Behind a robot's hip roll drive, this part carries the second bearing of the leg's yoke. Datum: where the roll axis (x, forward) meets the leg's yaw axis (z, up), in mm.

- Bearing 35 × 47 × 7 on the drive's rear journal, from x = −26.5 to −33.5. Its outer ring must be free to slide, since the drive's front bearing locates the leg.
- A cable comes out through the journal's 32 bore.
- The yoke's rear face is at x = −26.5, with four M4 threads at z = −70.5, y = ±18.5 and ±27. A step juts out under it at z = −76.
- The holes must not force the bearing out of line.
- The cable, 4.9 thick, is tied at z = −48, 11 to one side; which side depends on the leg.
- A cable guard needs M3 threads in the rear face at y = 0, z = −36 and −62.
- Hip pitch peaks at 131 N m. Over the 54.5 between bearings that is at most 2.4 kN here. Hip yaw peaks at 50 N m, which adds up to 0.92 kN sideways.
- 400 a year.

The main load, from hip pitch, runs straight from the bearing down to the screws, so a flat plate does the job. It is milled from 7075, 8 mm thick.

The seat is bored 47.02 mm and 7.2 mm deep: the ring slides, with 0.2 mm of end play. Behind it a lip 0.8 mm thick leaves a 44 mm opening for the cable. The rim round the bearing is 3 mm. Its two sides have about 50 mm² together, so 2.4 kN gives 48 MPa on average.

Below, the plate widens to 65 mm for the four M4 screws and stops 0.3 mm above the yoke's step. The holes are 4.5 mm, with flat seats, so the cheek settles on its bearing before it is tightened. The price is that friction alone holds it. Four screws at about 4 kN and a friction of 0.15 hold 2.4 kN, which just equals pitch's worst case if the front bearing takes no moment. Yaw's 0.92 kN comes on top, 70.5 mm above the screws. That makes 65 N m, and their friction holds at most 55 even with no pitch load. So yaw's peak alone makes the cheek slip, unless the front bearing takes part of the moment, and no sum here shows that it takes enough. As drawn, the joint falls short. It needs two hardened 4 mm dowels at y = ±10, z = −70.5, reamed through cheek and yoke together once the cheek has settled and is tight. When both loads peak, a dowel takes at most 4.5 kN. On the yoke's wall, 5 mm thick there, that is 225 MPa, which 7075 bears. The doweled joint should still be tested with both loads at once.

Tie holes on both sides let one piece serve either leg.

The model, in OpenSCAD:

```openscad
/* Hip cheek. */

$fn = 96;
eps = 0.01;

HIP_ROLL_FACE = 36;
SNUG = 0.02;  // of pilots on ground parts, and of bearing rings that slide
FLOAT = 0.2;  // end play of a floating bearing
LEAD = 0.4;  // lead-in chamfers
CLEARANCE = 4.5;  // M4
HEAD = 7;  // M4 cap screw
HIP_BEARING = [35, 47, 7];  // bore, outside, width
WINDING_GAP = 1;
SHIELD_T = 1.5;
COVER_H = 10.5;
CHEEK_GAP = 1;

// Medium drive; depths count back from the output face
coil = 28.5;  // depth at which the windings begin
windings = 20;  // length over windings
shield = coil + windings + WINDING_GAP;
drive_length = shield + SHIELD_T + COVER_H;

YOKE_STEP = -76;
TIE_HOLE = 3.4;

// Outer and inner face of the support cheek behind the drive
inner = HIP_ROLL_FACE - drive_length - CHEEK_GAP;
outer = inner - HIP_BEARING[2] - 1;
thickness = inner - outer;

// Its screws bear flat, in clearance holes, so it settles on its bearing before they are tightened
screw_grip = 4;
HIP_CHEEK_SCREWS = [[-27, -70.5], [-18.5, -70.5], [18.5, -70.5], [27, -70.5]];
guard_thread = 3;
HIP_GUARD_SCREWS = [[0, -36], [0, -62]];
TIES = [[-15, -48], [-7, -48], [7, -48], [15, -48]];

// A plate drawn taut round three circles
module plate() {
    linear_extrude(thickness)
        hull() {
            circle(26.5, $fn = 192);
            for (side = [-1, 1])
                translate([side * 29.5, YOKE_STEP + 3.3])
                    circle(3);
        }
}

module holes(spots, d) {
    for (spot = spots)
        translate([spot[0], spot[1], -eps])
            cylinder(d = d, h = thickness + 2 * eps);
}

// The seat of the bearing on the drive's rear journal, with a lead-in;
// its outer ring floats, as the output bearing locates the link
module support_seat() {
    r = (HIP_BEARING[1] + SNUG) / 2;
    depth = HIP_BEARING[2] + FLOAT;
    translate([0, 0, thickness])
        rotate_extrude($fn = 192)
            polygon([
                [0, eps], [0, -depth], [r, -depth], [r, -LEAD],
                [r + LEAD, 0], [r + LEAD, eps]
            ]);
    translate([0, 0, -eps])
        cylinder(d = HIP_BEARING[1] - 3, h = thickness, $fn = 192);
}

// Clearance holes with counterbores
module clearance() {
    holes(HIP_CHEEK_SCREWS, CLEARANCE);
    for (spot = HIP_CHEEK_SCREWS)
        translate([spot[0], spot[1], -1])
            cylinder(d = HEAD + 0.5, h = thickness - screw_grip + 1);
}

// Drawn in y, z and extruded along x
translate([outer, 0, 0])
    rotate([90, 0, 90])
        difference() {
            plate();
            support_seat();
            clearance();
            holes(HIP_GUARD_SCREWS, guard_thread);
            holes(TIES, TIE_HOLE);  // cable tie
        }
```
